A white status light wraps round a front corner of a warehouse robot, the left one as you face it, and must be seen from ahead and from the side. It closes an opening in a plastic cover 2.7 mm thick, and its face must continue the cover's curved surface. Seen at 45° to the corner, with heights from the floor, the lens's outline runs from a tip on the nose, 212 mm from the heel and 66 mm high, to the heel, just short of the flank, at the same height. It rises to 184 mm at a point 16 mm from the heel. The upper edge bows through a point 110 mm out and 143 mm high. These are the corners before rounding; the opening is cut 0.5 mm larger all round. Separate LEDs shine from behind and should not show as dots. Knocks from boxes are likely. The yearly number is 1,000.

Opal polycarbonate spreads the light of single LEDs and stands knocks. The face is curved one way only, round the corner, and runs straight up its lean; it is the stepped rim and the hollow behind the face that call for injection moulding, and at this size the mould stays small.

The lens goes in from behind. Its face fills the opening flush, with 0.5 mm of play all round at the flange and up to 0.06 mm more at the surface, and a flange 7 mm wide lies behind the cover as the bonding surface. The flange starts 2.8 mm below the surface: 2.7 mm of cover and 0.1 mm of adhesive. A push from outside therefore loads the bond, while the flange stops the lens from falling outward.

Behind the face the part is hollowed out, so that face, rim and flange are all about 2.5 mm thick. Even walls cool evenly, and sink marks would show when lit. The wedge's corners are rounded to 6, 9 and 16 mm. The edges along the mould's pull, up to 3.4 mm deep, would scrape in the mould if they were straight. They have 1° of draft and widen toward the rear, which narrows the face by 0.06 mm a side at most. The draft is measured from where the flange starts, all along the curve: the tip lies over 70 mm further back than the corner, and a taper from one flat plane would differ by over 1.2 mm between the two, more than the play.

The part in build123d (millimetres):

```python
"""Left lens. x runs from the heel toward the tip, y is the height over the floor, and z points outward from a plane 520 mm from the robot's upright axis."""

import math
from functools import cache
from build123d import *

def tan(angle):
    return math.tan(math.radians(angle))


def sin(angle):
    return math.sin(math.radians(angle))


def cos(angle):
    return math.cos(math.radians(angle))


WIDTH, LENGTH, CLEARANCE, HOOD_TOP = 680, 890, 22, 289
SIDE_LEAN, END_LEAN = 3, 9
END_R, CORNER_R = 650, 110  # the rear is bowed like the nose
CROWN, CROWN_SIDE, CROWN_END = 28, 11, 26  # height of the blend into the top, and its width at flanks and ends
WALL = 2.7
CORNER_VIEW, CORNER_OFF = 45, 520  # the lights are laid out square to the corner, this far from the robot's upright axis
LIGHT = [(-212, 66), (0, 66), (-16, 184), (-110, 143)]  # tip, heel, top, and a point of the bowed edge
PANE_LAP = 7
PANE_WALL = 2.5
BOND = 0.1
DRAFT = 1  # degrees, on every side along the mould's pull


def round_off(sketch, points, radius):
    """Rounds the corners of the sketch at hand that lie at these points."""
    fillet([v for v in sketch.vertices() if any(math.dist((v.X, v.Y), p) < 0.01 for p in points)], radius)


def plan_sizes(z, inset=0.0):
    """Half width, half length, corner radius and end radius of the leaning wall at a height."""
    rise = z - CLEARANCE
    return WIDTH / 2 - rise * tan(SIDE_LEAN) - inset, LENGTH / 2 - rise * tan(END_LEAN) - inset / cos(END_LEAN), CORNER_R - inset, END_R - inset


def corner_centre(half_w, half_l, corner, end):
    return half_w - corner, half_l - end + math.sqrt((end - corner) ** 2 - (half_w - corner) ** 2)


def plan(half_w, half_l, corner, end):
    """The body from above: straight flanks, bowed ends, round corners."""
    cx, cy = corner_centre(half_w, half_l, corner, end)
    tx, ty = cx * end / (end - corner), half_l - end + (cy - half_l + end) * end / (end - corner)
    with BuildSketch(mode=Mode.PRIVATE) as outline:
        with BuildLine():
            for s in (1, -1):
                Line((s * half_w, -s * cy), (s * half_w, s * cy))
                RadiusArc((s * half_w, s * cy), (s * tx, s * ty), -corner)
                RadiusArc((s * tx, s * ty), (-s * tx, s * ty), -end)
                RadiusArc((-s * tx, s * ty), (-s * half_w, s * cy), -corner)
        make_face()
    return outline.face()


@cache
def skin(inset=0.0, bottom=CLEARANCE):
    """The whole body as one solid, or the room that lies an inset inside it."""
    knee, crown = HOOD_TOP - CROWN, []
    for angle in range(0, 91, 15):
        z, turn = knee + (CROWN - inset) * sin(angle), 1 - cos(angle)
        half_w, half_l, corner, end = plan_sizes(z, inset)
        even = 0.3 * inset * sin(angle) ** 2 * sin(2 * angle)  # keeps the wall's thickness over the flank's tight blend
        side, nose = (CROWN_SIDE - inset) * turn + even, (CROWN_END - inset) * turn
        crown.append(Pos(Z=z) * plan(half_w - side, half_l - nose, corner - side, end - nose))
    with BuildPart(mode=Mode.PRIVATE) as body:
        loft([Pos(Z=bottom) * plan(*plan_sizes(bottom, inset)), crown[0]], ruled=True)
        loft(crown)
    return body.part


def corner_plane(side):
    """Square to a front corner; its x runs from the nose toward the flank on +x, and the other way on -x."""
    out = Vector(side * sin(CORNER_VIEW), -cos(CORNER_VIEW), 0)
    return Plane(out * CORNER_OFF, x_dir=(cos(CORNER_VIEW), side * sin(CORNER_VIEW), 0), z_dir=out)


def light_outline(side, grow=0.0):
    """A corner light: a wedge with a bowed upper edge."""
    tip, heel, top, bow = [(side * u, z) for u, z in LIGHT]
    with BuildSketch(mode=Mode.PRIVATE) as outline:
        with BuildLine():
            Polyline(*(tip, heel, top)[::side])
            ThreePointArc(*(top, bow, tip)[::side])
        make_face()
        for point, radius in ((top, 16), (heel, 9), (tip, 6)):
            round_off(outline, [point], radius)
        if grow:
            offset(amount=grow)
    return outline.face()


def flange_start(x, height):
    """The z at which the flange starts, in the frame of the right corner's plane."""
    half_w, half_l, corner, end = plan_sizes(height, WALL + BOND)
    cx, cy = corner_centre(half_w, half_l, corner, end)
    corner_middle, end_middle = [corner_plane(1).to_local_coords(Vector(u, -v, 0)) for u, v in ((cx, cy), (0, half_l - end))]
    seam = corner_middle.X + (corner_middle.X - end_middle.X) * corner / (end - corner)  # where the corner's arc meets the nose's
    middle, r = (corner_middle, corner) if x > seam else (end_middle, end)
    return middle.Z + math.sqrt(r**2 - (x - middle.X) ** 2)


def drafted_prism(face, depth=150):
    """A prism that widens by the draft toward the rear; it has the face's outline where the flange starts, all along the curve."""
    middle, lines, rims = face.center(), {}, ([], [])
    for edge in face.edges():
        side = []
        for k in range(13):
            point, way = edge @ (k / 12), edge % (k / 12)
            out = Vector(way.Y, -way.X, 0)
            lean = math.copysign(tan(DRAFT), out.dot(point - middle))  # outward, as the outline is convex
            start = flange_start(point.X, point.Y)
            line = [Vector(point.X, point.Y, z) + out * (lean * (start - z)) for z in (0, -depth)]
            side.append(lines.setdefault((round(point.X, 2), round(point.Y, 2)), line))  # neighbouring sides share their end lines
        for rim, points in zip(rims, zip(*side)):
            rim.append(Edge.make_spline(list(points)))
    return loft([Face(Wire(rim)) for rim in rims], ruled=True, mode=Mode.PRIVATE)


PANE_BACK = WALL + BOND + PANE_WALL


def under_skin(plane, face, inset):
    """What lies behind a face of the plane and deeper than inset under the skin, in the plane's own frame."""
    with BuildPart(mode=Mode.PRIVATE) as plug:
        add(plane.to_local_coords(skin(inset)))
        add(drafted_prism(face), mode=Mode.INTERSECT)
    return plug.part


def pane(plane, outline):
    """A pane that fills its opening flush, on a flange behind the cover."""
    with BuildPart() as glass:
        add(under_skin(plane, outline(0), 0))
        add(under_skin(plane, outline(PANE_LAP), WALL + BOND))
        add(under_skin(plane, outline(-PANE_WALL), PANE_WALL), mode=Mode.SUBTRACT)
        add(plane.to_local_coords(skin(PANE_BACK)), mode=Mode.SUBTRACT)
    return glass.part


@cache
def make_right_lens():
    return pane(corner_plane(1), lambda grow: light_outline(1, grow))


with BuildPart() as lens:
    add(mirror(make_right_lens(), about=Plane.YZ, mode=Mode.PRIVATE))

result = lens.part
```
